One piece a year: the fixed column under a robot arm's turning waist. Its top face is the datum and lies 90 mm above a deck with a 90 mm hole, six M6 threads on a 120 mm circle and one 4 mm dowel on that circle.

On top sits a gear ring, 70 mm across and 7.5 mm thick, flush with the face. It is clamped from below by twelve M3 screws on 62 mm, with a 3 mm dowel on the same circle. Screws and dowel pass through the ring into the gear's housing, 80 mm across, which stands on the ring and carries the arm. A 50 mm rotor turns inside the ring and reaches 7 mm down. The motor hangs beneath, its face 18 mm under the datum, with a 22 mm pilot and three M3 screws from above on 36 mm. With brake, encoder and plugs it needs a 32 mm radius and reaches 92 mm down. A 2 mm sensor lead must get in from outside.

Loads: 80 N m of tipping and 36 N m about the axis, at peak. Dry indoor use.

The motor needs a round well and the gear needs a true seat, so this is a turned part in 6061, anodised. I leave an 18 mm wall at the top, which puts the motor's face where it has to be. The 70 mm gear seat, a 54 mm relief for the rotor and the 22 mm motor pilot are all bored in one chucking, so gear and motor share an axis.

Below the wall the bore is 82 mm. That clears the motor's plugs and gives a driver room at the twelve gear screws. The outside is 94 mm, a 6 mm wall. At 80 N m the tube sees only about 2 MPa, so it is there for stiffness.

The foot is a 140 mm flange, 12 mm thick, with a 4 mm spigot that centres it in the deck. An 8 mm hole through the wall, 60 mm below the top, takes a bush for the sensor lead.

The part in FreeCAD (millimetres):

```python
"""Pedestal."""

import FreeCAD as App
import Part
from FreeCAD import Vector
from math import cos, radians, sin

PEDESTAL_H = 90
FOOT_D, FOOT_T, FOOT_PCD, FOOT_SPIGOT = 140, 12, 120, 90


class LARGE:  # strain wave size 20
    spline_d, spline_w = 70, 7.5
    pilot_d = 54
    spline_pcd, spline_n, spline_m = 62, 12, 3
    wall, relief = 18, 10
    motor_pilot, motor_pcd, motor_m, motor_sink = 22, 36, 3, 3.5
    clock = 3


FIT = 0.04  # taken off a spigot
THREAD = {3: (0.5, 3.4, 6), 6: (1, 6.6, 11)}
UP = Vector(0, 0, 1)
DOWN = Vector(0, 0, -1)
REAR = Vector(1, 0, 0)


def circle(pcd, count, z, start=0):
    turns = [radians(start + 360 * k / count) for k in range(count)]
    return [Vector(pcd / 2 * cos(a), pcd / 2 * sin(a), z) for a in turns]


def drill(spots, d, depth, way=DOWN):
    """Cylinders from the spots into the material, along way."""
    return [Part.makeCylinder(d / 2, depth, p, way) for p in spots]


def clear(spots, m, depth, sink=0, way=DOWN):
    """Clearance holes for a screw, counterbored by sink."""
    holes = drill(spots, THREAD[m][1], depth, way)
    if sink:
        holes += drill(spots, THREAD[m][2], sink, way)
    return holes


def rod(d, z0, z1):
    return Part.makeCylinder(d / 2, z1 - z0, Vector(0, 0, z0))


def turned(*corners):
    """A section of (diameter, z) corners, revolved about z; a corner's third number is its chamfer."""
    points, section = [Vector(c[0] / 2, 0, c[1]) for c in corners], []
    for k, (c, p) in enumerate(zip(corners, points)):
        beside = (points[k - 1], points[(k + 1) % len(points)])
        section += [p + (q - p).normalize() * c[2] for q in beside] if len(c) > 2 else [p]
    outline = Part.Face(Part.makePolygon(section + [section[0]]))
    solid = outline.revolve(Vector(0, 0, 0), UP, 360)
    if solid.Volume < 0:
        solid.reverse()
    return solid


def recess(d, z, depth, lead=0.5):
    """A bore from the face at z with a lead-in; the sign of depth is its direction."""
    s = lead if depth > 0 else -lead
    return turned((0, z), (d + 2 * lead, z), (d, z + s), (d, z + depth), (0, z + depth))


def drive_seat(j):
    """In a link whose face is z = 0: the seat of the circular spline, and behind it the motor's."""
    cuts = [
        recess(j.spline_d, 0, -j.spline_w),
        rod(j.pilot_d, -j.relief, 0),
        rod(j.motor_pilot, -j.wall, 0),
    ]
    cuts += clear(circle(j.motor_pcd, 3, -j.relief), j.motor_m, j.wall - j.relief, j.motor_sink)
    cuts += clear(circle(j.spline_pcd, j.spline_n, -j.wall, 180 / j.spline_n), j.spline_m, j.wall - j.spline_w, way=UP)
    # Clocks the housing and the circular spline on their link.
    cuts += drill(circle(j.spline_pcd, 1, -j.wall), j.clock + 0.02, j.wall - j.spline_w, UP)
    return cuts


flange, spigot = FOOT_T - PEDESTAL_H, FOOT_SPIGOT - FIT
part = turned((0, 0), (94, 0, 1), (94, flange), (FOOT_D, flange, 1), (FOOT_D, -PEDESTAL_H, 0.5), (spigot, -PEDESTAL_H), (spigot, -PEDESTAL_H - 4, 0.7),
              (82, -PEDESTAL_H - 4, 0.5), (82, -LARGE.wall), (0, -LARGE.wall))

cuts = drive_seat(LARGE)
cuts += clear(circle(FOOT_PCD, 6, flange, start=30), 6, FOOT_T)
cuts += drill([Vector(FOOT_PCD / 2, 0, flange)], 4.02, FOOT_T)
PEDESTAL_BUSH = Vector(94 / 2 - 8, 0, -60)  # inside the barrel, drilled outwards
cuts += drill([PEDESTAL_BUSH], 8, 10, REAR)
for tool in cuts:
    part = part.cut(tool)

result = part.removeSplitter()
Part.show(result)
```
